Inside a crawler's aluminium body, an aluminium bulkhead carries the drive motors and their bevel pinions. One pin from each side fixes its place and so sets the gear mesh. The bulkhead must come out for motor changes.

Requirements, measured inward from the outer face of the body's side wall:
- Wall: a 4.01 mm bore, 8.5 mm through.
- Bulkhead: starts at 8.55 mm, with a blind 4.01 mm bore that is full size to 12 mm.
- An idler gear's hub runs 0.1 mm outside the wall's face and partly covers the bore, so nothing may stand proud.
- Only the outer end can be reached, once the gear is off.
- Side load from the gears: about 330 N.
- Dry gas and grease; 300 a year.

The pin is 4 mm across, a close push fit in both bores, and 12 mm long, so it ends flush with the wall under the gear hub. Catalogue pins of this length may be up to 0.5 mm over and could then rub on the hub, so any pin over 12 mm is ground back at its plain end and chamfered again before it is fitted.

Since the inner bore is blind, the pin cannot be driven out from behind. An M3 thread in its outer end takes a screw that pulls it. The thread is 6 mm deep and stops short of the joint at 8.5 mm, so the full section carries the shear: 330 / 12.6 = 26 MPa. Around the thread only 0.5 mm of wall is left, and 0.1 mm at its very mouth, where the chamfer cuts into it. This wall sees little but the pull, for which the screw goes in at least 4 mm.

Steel keeps its size through repeated fitting in aluminium. The pin is turned, with 0.4 mm chamfers at both ends to start it in the bores. It is a catalogue type of part, so I buy it.

The part in OpenSCAD (millimetres):

```openscad
// Bulkhead dowel. z counts outward from its inner end; the threaded end, at z = 12, lies flush with the wall's outer face.

$fn = 96;
eps = 0.01;

bulkhead_dowel = [4, 12];
pull_thread = [3, 6];  // a screw in it draws the dowel, so that the motors come out

module make_dowel(d, length) {
    r = d / 2;
    c = 0.1 * d;
    rotate_extrude()
        polygon([
            [0, 0], [r - c, 0], [r, c],
            [r, length - c], [r - c, length], [0, length]
        ]);
}

difference() {
    make_dowel(bulkhead_dowel[0], bulkhead_dowel[1]);
    translate([0, 0, bulkhead_dowel[1] - pull_thread[1]])
        cylinder(d = pull_thread[0], h = pull_thread[1] + eps);
}
```
